- Job: keep a toaster's sliding crumb tray from coming out when the toaster is carried, let it go at a hand pull of 5 to 20 N, and connect it to earth over the first 300 mm of its way out.
- Datum: the axis of an existing 2.9 mm screw and the top of the earthed steel foot that it holds down. The foot is 9 mm wide and ends 4.6 mm outward of the screw. Inward, it bends up into a wall; the bend starts 8.9 mm from the screw.
- The tray's rim runs parallel to the pull, 8.5 to 11.3 mm to the side of the screw, with its top 1.3 mm below the foot's top. With the tray shut, the rim's outer end is 18.5 mm outward of the screw.
- A rib of the end cap begins 27.5 mm outward.
- Crumbs, warmth, damp. 100,000 a year.

One strip can be catch and earth contact together if it presses on the rim as the tray slides. I stamp it from 0.4 mm spring-hard stainless 301, which needs no coating that would wear off the contact.

The pad goes under the existing screw, and its heel ends 0.2 mm short of the wall's bend, so the pull can't turn it. A 5 mm wide arm reaches out over the rim and ends in a V-shaped nose. The nose hangs 3.2 mm below the foot's top, so the rim lifts it about 1.9 mm.

With 16.7 mm of free arm that gives at most 3.3 N/mm x 1.9 = 6 N, and about 780 MPa at the root, which hard 301 bears. The outer side of the nose rises gently, so the tray slides in under it. The inner side is steep, 55 degrees. The rim leaves that side after about 1 mm of lift, at 3.3 N; the full 6 N comes only at the bottom of the nose, where there is no slope left. So pulling out takes about 3.3 x tan 55 = 5 N before friction. With a friction coefficient of 0.2 to 0.3 the angle grows to 66 to 72 degrees and the pull to 7 to 10 N, within the 5 to 20 N. The nose's tip ends about 1 mm before the cap's rib.

The part in CadQuery (millimetres):

```python
"""Tray spring. Lies under a chassis screw, with its heel against the wall. Its nose holds the tray in, and earths it all the way out."""

import math

import cadquery as cq

LENGTH = 360
SKIN = 0.5
SLOT_X = -11
SEAM_X = LENGTH / 2 + 2 * SKIN
CAP_H = 12
PLASTIC = 2
CLEAR = 3.3
TRAY_W = 92
TRAY_X = -SEAM_X - CAP_H + PLASTIC
CATCH_AT, CATCH_T, CATCH_W, CATCH_RAMP = 14, 0.4, 5, 55  # where the tray's sides begin, and the spring that drops in behind one
CHAMBER = 274
WALL = 0.8
LINER = 0.4
MOUNT = 10.5
MOUNT_Y = 54.5
SIDES = (-1, 1)
X = cq.Vector(1, 0, 0)
Z = cq.Vector(0, 0, 1)
MOUNTS = [(SLOT_X + a * (CHAMBER / 2 + MOUNT), b * MOUNT_Y) for a in SIDES for b in SIDES]


def flange(at, out, fold, width, length, t, angle=90, r=None):
    """A bend and its flat leg. at is the middle of the edge, on the face that the leg folds toward."""
    r = r or t
    a = math.radians(angle)
    run = (length * math.cos(a), length * math.sin(a))

    def on_bend(radius, turn):
        return radius * math.sin(turn), r - radius * math.cos(turn)

    return (
        cq.Workplane(cq.Plane(at, out, out.cross(fold)))
        .moveTo(0, 0)
        .threePointArc(on_bend(r, a / 2), on_bend(r, a))
        .line(*run)
        .line(t * math.sin(a), -t * math.cos(a))
        .line(-run[0], -run[1])
        .threePointArc(on_bend(r + t, a / 2), (0, -t))
        .close()
        .extrude(width / 2, both=True)
    )


arm, knee, heel = TRAY_W / 2 - LINER - MOUNT_Y, TRAY_X + CATCH_AT + 1.9 - MOUNTS[1][0], MOUNT - 2 * WALL - 0.2
edge, r = arm - CATCH_W / 2, 4 * CATCH_T
spring = (
    cq.Workplane("XY")
    .polyline([(knee, edge), (heel, edge), (heel, 4.5), (-4, 4.5), (-4, edge + CATCH_W), (knee, edge + CATCH_W)])
    .close()
    .moveTo(0, 0)
    .circle(CLEAR / 2)
    .extrude(CATCH_T)
    .union(flange((knee, arm, 0), -X, -Z, CATCH_W, 2, CATCH_T, CATCH_RAMP, r))
)
nose = spring.edges("|Y").edges("<X").val().Center()
ramp = math.radians(CATCH_RAMP)
out = -X * math.cos(ramp) - Z * math.sin(ramp)
fold = Z * math.cos(ramp) - X * math.sin(ramp)
spring = spring.union(flange(nose, out, fold, CATCH_W, 5.5, CATCH_T, 90, r))

result = spring
```
